A drone's camera head tilts between the two cheeks of a fork. One of these pieces on each side carries it, and the same part must serve both. Distances are along the tilt axis from the middle of the head, in mm.

- Cheek: 17.9 to 20.3. Its hole is 7.6 in diameter with a flat 3.1 from the axis. The part is pushed in from outside and may not turn or come loose.
- Head: its end wall lies at 16.6 to 17.6 and has a 6.2 hole. The head is split through the axis and closes round this part afterwards. It turns 90° and must not slide sideways.
- Servo, one side only: a 3 diameter output with a flat 1.1 from its axis, at 10 to 13. It drives against this part with up to 20 mN m, without play.
- A knock on the camera puts 5 N across each part.
- Outdoors; 200,000 a year.

One ABS moulding does five jobs along its length. From outside inward, a 10.6 mm disc stops it against the cheek. Next comes a keyed section, 7.68 mm across for the 7.6 mm hole, so it presses in and the flat stops it from turning.

Then comes the 6 mm journal on which the head's 6.2 mm hole turns. A collar at 15.2 to 16.3 mm lies just inside the head's end wall and keeps the head from sliding. The split head closes behind it, so no clip or screw is needed. The collar has to pass through the cheek first, so it has the same keyed shape, 0.1 mm smaller.

The inner end has a keyed socket, 2.97 mm across, which grips the servo's 3 mm output without play. On the other side it stays empty. A narrower hole continues outward and keeps the core of the pin from being solid.

The model, in build123d:

```python
"""Camera cap. Keyed in the fork; its pin carries the head, whose halves close behind its collar. On the left the servo's output is pressed into it."""

import math
from build123d import *

BOSS_DRAFT = 0.6
LEAD_IN = 0.3
PLASTIC_PRESS = 0.08
SERVO_PRESS = 0.03
JOURNAL = 6
CAP_COLLAR = (15.2, 16.3)
SERVO_TOP = 9.8
SPLINE = 3
SPLINE_FLAT = 1.1
FORK_X = (17.9, 20.3)
CAP_D = 10.6
CAP_T = 1.4
BOTTOM = (Align.CENTER, Align.CENTER, Align.MIN)


def post(x, y, z0, z1, d, lean=0.0):
    """A round boss or hole, d across at z0, which narrows by lean degrees toward z1."""
    high = abs(z1 - z0)
    with BuildPart(Plane((x, y, z0), x_dir=(1, 0, 0), z_dir=(0, 0, z1 - z0))) as part:
        if lean:
            Cone(d / 2, d / 2 - high * math.tan(math.radians(lean)), high, align=BOTTOM)
        else:
            Cylinder(d / 2, high, align=BOTTOM)
    return part.part


def turned(points):
    """A profile of (radius, z), revolved."""
    with BuildPart() as part:
        with BuildSketch(Plane.XZ):
            Polygon(*points, align=None)
        revolve(axis=Axis.Z)
    return part.part


ALONG_X = Rot(0, 90, 0)


def keyed(d, flat, x0, x1, lean=0.0):
    """A round along x with a flat underneath, which narrows by lean degrees toward x1."""
    with BuildPart() as part:
        with BuildSketch(Plane.YZ.offset(x0)):
            Circle(d / 2)
            with Locations((0, -flat)):
                Rectangle(d, d, align=(Align.CENTER, Align.MAX), mode=Mode.SUBTRACT)
        extrude(amount=abs(x1 - x0), dir=(x1 - x0, 0, 0), taper=lean)
    return part.part


def keyhole(d, flat, mouth, end):
    """A keyed hole with a lead-in."""
    with BuildPart() as part:
        add([keyed(d, flat, mouth, end), keyed(d + 2 * LEAD_IN, flat + LEAD_IN, mouth, mouth + math.copysign(3 * LEAD_IN, end - mouth), 30)])
    return part.part


KEY_D, KEY_FLAT = JOURNAL + 1.6, JOURNAL / 2 + 0.1

face, r = FORK_X[1], CAP_D / 2
with BuildPart() as part:
    add(ALONG_X * turned([(0, SERVO_TOP + 0.6), (JOURNAL / 2 - 0.4, SERVO_TOP + 0.6), (JOURNAL / 2 - 0.1, SERVO_TOP + 1), (JOURNAL / 2, CAP_COLLAR[0]), (JOURNAL / 2, face + 0.05),
                          (r, face + 0.05), (r, face + CAP_T - 0.7), (r - 0.8, face + CAP_T), (0, face + CAP_T)]))
    collar = CAP_COLLAR[0] + LEAD_IN
    add([keyed(KEY_D - 0.1, KEY_FLAT - 0.05, collar, CAP_COLLAR[1]), keyed(KEY_D - 0.1, KEY_FLAT - 0.05, collar, CAP_COLLAR[0], 40)])
    add(keyed(KEY_D + PLASTIC_PRESS, KEY_FLAT + PLASTIC_PRESS / 2, FORK_X[0] + 0.1, face + 0.1))
    add(keyhole(SPLINE - SERVO_PRESS, SPLINE_FLAT - SERVO_PRESS / 2, SERVO_TOP + 0.6, SERVO_TOP + 3.4), mode=Mode.SUBTRACT)
    add(ALONG_X * post(0, 0, SERVO_TOP + 3.4, face, SPLINE - 0.9, BOSS_DRAFT), mode=Mode.SUBTRACT)

result = part.part
```
